Holds one long edge of a quilt in a moving frame. Lengths run from the first fixing screw toward the rear.

- Fixed to the inner face of a steel side bar by M6 threads at 0, 800, 1,600 and 2,425 mm, 15 mm above the side bar's underside.
- Spring clips stand on top, each on one 4.2 mm tapping screw: 14 places every 190 mm, from -60 mm. Their jaws close 24 mm inward of the screw.
- The front cross bar, 60 mm wide, butts against the inner face with its centreline at -190 mm and its top 30 mm above the side bar's underside. A flat plate on top joins the corner; two 4.2 mm tapping screws hold it to this bar at -202 and -145 mm, 18 mm from the side bar.
- The rear cross bar's bracket uses two M6 screws 95 mm apart, 15 mm above the side bar's underside, and is moved in 95 mm steps between 1,890 and 2,745 mm.
- Room: 84 mm inward from the side bar, and 41 mm up from its underside; a table passes 8 mm below.
- The frame accelerates hard, so mass counts.
- 200 a year.

This bar rides on a frame that changes direction at every corner of the pattern. In 60 x 30 x 3 aluminium tube it weighs about 4.1 kg; the same tube in steel would weigh 11.8 kg. The section is stock, so the bar is only sawn to 2,990 mm and drilled in a jig.

The clips' screws sit on the centreline. A 60 mm width leaves 30 mm inward of them, so the jaws close on the bar 24 mm out. The 30 mm height stays well inside the 41 mm allowed.

The four fixing screws have their heads inside the tube, against the outer wall, and go in through 13 mm holes opposite. None of them then stands out toward the quilt.

Ten holes for M6 rivet nuts, 95 mm apart, line the rear of the inner face, since a 3 mm aluminium wall is too thin for a thread that is undone often. The front end runs to the outer edge of the cross bar, where two pilot holes take the corner plate.

The model, in build123d:

```python
"""Near clamp bar. Y runs toward the rear, with the first fixing screw at y = -2000; x and z start from the middle of the tube's section."""

from build123d import *

X, Y, Z = Vector(1, 0, 0), Vector(0, 1, 0), Vector(0, 0, 1)
NEAR, FAR = SIDES = (-1, 1)  # this is the near bar: its inner face looks to +X
CLEAR = {3: 3.4, 4: 4.5, 5: 5.5, 6: 6.6, 8: 9, 10: 11, 12: 13.5}
RIVET_NUT = {4: (6, 9, 11), 6: (9, 12, 16), 8: (11, 14, 19)}  # hole, countersunk head, length
TAPPING_PILOT = 3.3  # for 4.2 tapping screws
BAR_WALL = 3
ALU_W, ALU_H, ALU_R, ALU_Y = 60, 30, 1, (-2190, 20)
ALU_REAR_END = 770
ALU_SCREWS_Y = (-2000, -1200, -400, 425)
SLIDER_W = 53
LENGTH_STEP, LENGTH_STEPS = 95, range(-2, 8)  # seats of the rear cross bar: the opening is 1960 to 2720 long
CLIP_PITCH = 190
CLIPS_Y = range(-2060, -159, CLIP_PITCH)
SPARE_CLIPS = range(CLIP_PITCH, 4 * CLIP_PITCH, CLIP_PITCH)  # holes for the further clips of a larger quilt
CORNER_SCREWS = ((-12, -12), (-12, 45), (48, -12), (75, -12))
SETTING_SCREWS = (30, 30 + LENGTH_STEP)


def pm(value, about=0):
    return (about - value, about + value)


def grid(xs, ys, zs):
    """Every combination of the given coordinates; each is a number or several."""
    each = lambda v: (v,) if isinstance(v, (int, float)) else v
    return [Vector(x, y, z) for x in each(xs) for y in each(ys) for z in each(zs)]


def toward(point, way, across=None):
    """The place at a point whose z points along way."""
    return Plane(origin=point, x_dir=across, z_dir=way).location


def bosses(d, length, way, points, mode=Mode.ADD):
    with Locations(*[toward(p, way) for p in points]):
        Cylinder(d / 2, length, align=(Align.CENTER, Align.CENTER, Align.MIN), mode=mode)


def holes(d, depth, way, points):
    bosses(d, depth, way, points, Mode.SUBTRACT)


def rivet_nut_holes(m, wall, way, points):
    """For threads in walls that are thinner than their screw."""
    with Locations(*[toward(p, -way) for p in points]):
        CounterSinkHole(RIVET_NUT[m][0] / 2, RIVET_NUT[m][1] / 2, wall, 90)


def oblong(us, vs, r=0):
    """A rectangle between two pairs of coordinates."""
    with BuildSketch() as face:
        with Locations((sum(us) / 2, sum(vs) / 2)):
            Rectangle(abs(us[1] - us[0]), abs(vs[1] - vs[0]))
        if r:
            fillet(face.vertices(), r)
    return face.sketch


def prism(sketch, way, ends, mode=Mode.ADD):
    """Extrudes a sketch between two coordinates. It is drawn in (y, z) for X, in (x, z) for Y, in (x, y) for Z."""
    plane = Plane.YZ if way == X else Plane.XZ if way == Y else Plane.XY
    extrude(Pos(way * min(ends)) * (plane * sketch), abs(ends[1] - ends[0]), way, mode=mode)


def tube_section(w, h, wall, r):
    with BuildSketch() as face:
        RectangleRounded(w, h, r)
        add(oblong(pm(w / 2 - wall), pm(h / 2 - wall), max(r - wall, 0)), mode=Mode.SUBTRACT)
    return face.sketch


def rear_bar_back(side):
    """Rear face of the rear cross bar, which telescopes: its near end is a tube 60 wide, its far end one 53 wide."""
    return ALU_Y[1] + (ALU_W if side == NEAR else SLIDER_W) / 2


def length_seats(side):
    return [rear_bar_back(side) + SETTING_SCREWS[0] + k * LENGTH_STEP for k in LENGTH_STEPS]


side = NEAR

inner, front = -side * ALU_W / 2, ALU_Y[0] + side * ALU_W / 2 + (side == FAR)
with BuildPart() as bar:
    prism(tube_section(ALU_W, ALU_H, BAR_WALL, ALU_R), Y, (front, ALU_REAR_END))
    holes(TAPPING_PILOT, BAR_WALL, -Z, grid(0, [*CLIPS_Y, *(CLIPS_Y[-1] + d for d in SPARE_CLIPS)], ALU_H / 2))
    holes(CLEAR[6], BAR_WALL, -X * side, grid(-inner, ALU_SCREWS_Y, 0))
    holes(13, BAR_WALL, X * side, grid(inner, ALU_SCREWS_Y, 0))
    rivet_nut_holes(6, BAR_WALL, X * side, grid(inner, length_seats(side), 0))
    if side == NEAR:
        holes(TAPPING_PILOT, BAR_WALL, -Z, [(x, ALU_Y[0] + d, ALU_H / 2) for x, d in CORNER_SCREWS[:2]])

result = bar.part
```
